- Catches the dirty water wrung from a floor robot's mop cloth and holds it until it is sucked away.
- Datum: axis of the front mop roller, with distances ahead of it and above it. The cloth's surface runs round it at a 13 mm radius and rises at the front. It is 266 mm wide. Play in the roller's bearing and in the mop's seat lets the roller shift back by up to 0.25 mm.
- An ABS hood covers the mop. Its front skirt is 2 mm thick, outer face 24.2 mm ahead, lower edge 1 mm below the axis. A rib under the hood, 262 mm long, presses 0.7 mm into the cloth and wrings it; the front of its foot lies 10.2 mm ahead and 9.2 mm above.
- A suction pipe about 5 mm across ends 18.2 mm ahead and 4.7 mm below, 122 mm from the middle. It needs a gap under 1 mm to the floor of the part, as a strainer.
- The room floor is 13 mm below the axis; keep at least 5 mm off it.
- Owners wipe the part out with the mop removed.
- 300,000 a year.

The part is a trough whose missing front half is the hood's own skirt. Its front wall ends in a 2 mm shoulder under the skirt's edge. ABS welds to the ABS hood there, and the joint is watertight. Above it the end walls stand 0.1 to 0.17 mm clear of the skirt, so that the part slides into the hood. Left open, these slits would leak at both ends once the part holds more than 8 mL, so both are filled with ABS cement when it is welded.

The rear wall leans toward the roller and thins to a 0.7 mm lip. Its tip lies 12.35 mm ahead and 2.3 mm above the axis, 12.6 mm from it, so it presses 0.4 mm into the cloth, and still 0.2 mm with the roller shifted back 0.25 mm. At 12.6 mm ahead it would press only 0.2 mm; with the roller back it would stand 0.05 mm clear, and water could run down behind it. It must not go much nearer: the rising cloth passes the lip before the rib, and a lip that presses as hard as the rib's 0.7 mm would wring the water out below the trough, onto the floor.

The floor is 1.5 mm thick with its top 5.5 mm below the axis, which leaves the pipe a gap of 0.8 mm. The underside is 7 mm below, so 6 mm clear of the room floor. At 262 mm long with closed ends, and with those slits filled, it holds about 15 mL between runs of the pump. The top is open along its full length, and the same opening lets the mould's core out. For wiping, the hood's rib leaves only 7 mm above the lip, too little for a finger in a cloth. The robot's designer is therefore asked to pack a soft bottle brush with it, 8 mm across, on a wire that bends over the lip.

CAD program (FreeCAD, mm):

```python
"""Scraper. It catches what the hood's rib wrings out, and is cleaned with the mop removed.

x runs along the roller from its middle, -y is ahead and z is up. z = 0 is the room floor; the roller's axis lies at y = -13, z = 13."""

import math
import FreeCAD as App
import Part
from FreeCAD import Vector

DRAFT = 0.6
WALL = 2
MOP_W = 266
DRIVE_Y = -13
MOP_ROLLER_R = 10
BELT_T = 3
MOP_Z = MOP_ROLLER_R + BELT_T
HOOD_W = 74
HOOD_Z = 33


def across(corners, x0, x1):
    """A (y, z) outline drawn along x."""
    points = [Vector(x0, y, z) for y, z in corners]
    return Part.Face(Part.makePolygon(points + points[:1])).extrude(Vector(x1 - x0, 0, 0))


BAR_L = MOP_W - 4
# The lip presses 0.4 into the cloth, and still 0.2 with the roller shifted back by its play.
SKIRT_Z, SCRAPER_Z, SCRAPER_LIP = 12, 6, (DRIVE_Y - 12.35, MOP_Z + 2.3)


def scraper_section(less=0):
    """Across the robot: a trough under the hood's front skirt, whose rear wall leans to the cloth as a lip."""
    front, (lip_y, lip_z) = -HOOD_W / 2 - 0.2, SCRAPER_LIP
    if less:
        return [(front + WALL, lip_z), (front + WALL, SKIRT_Z), (front + WALL + 0.1, SCRAPER_Z + less),
                (lip_y - 2.9, SCRAPER_Z + less), (lip_y - 2.1, MOP_Z + 0.5), (lip_y - 0.7, lip_z)]
    return [(front, SKIRT_Z), (front + 0.1, SCRAPER_Z + 2.5), (front + 2, SCRAPER_Z), (lip_y - 1.4, SCRAPER_Z),
            (lip_y - 0.7, MOP_Z), (lip_y, lip_z),
            (front + WALL + 0.2, lip_z), (front + WALL + 0.1, SKIRT_Z)]  # ABS cement fills the slits between the end walls and the skirt


def ends(less, z0, z1):
    """The room between the bar's ends, narrowing from z0 to z1."""
    x0 = BAR_L / 2 - less
    x1 = x0 - abs(z1 - z0) * math.tan(math.radians(DRAFT))
    points = [Vector(x, -HOOD_W, z) for x, z in ((-x0, z0), (x0, z0), (x1, z1), (-x1, z1))]
    return Part.Face(Part.makePolygon(points + points[:1])).extrude(Vector(0, 2 * HOOD_W, 0))


bar = across(scraper_section(), -BAR_L, BAR_L).common(ends(0, SKIRT_Z, HOOD_Z).fuse(ends(0, SKIRT_Z, 0)))
trough = across(scraper_section(1.5), -BAR_L, BAR_L).common(ends(1.5, SCRAPER_LIP[1], 0))

result = bar.cut(trough).removeSplitter()
Part.show(result)
```
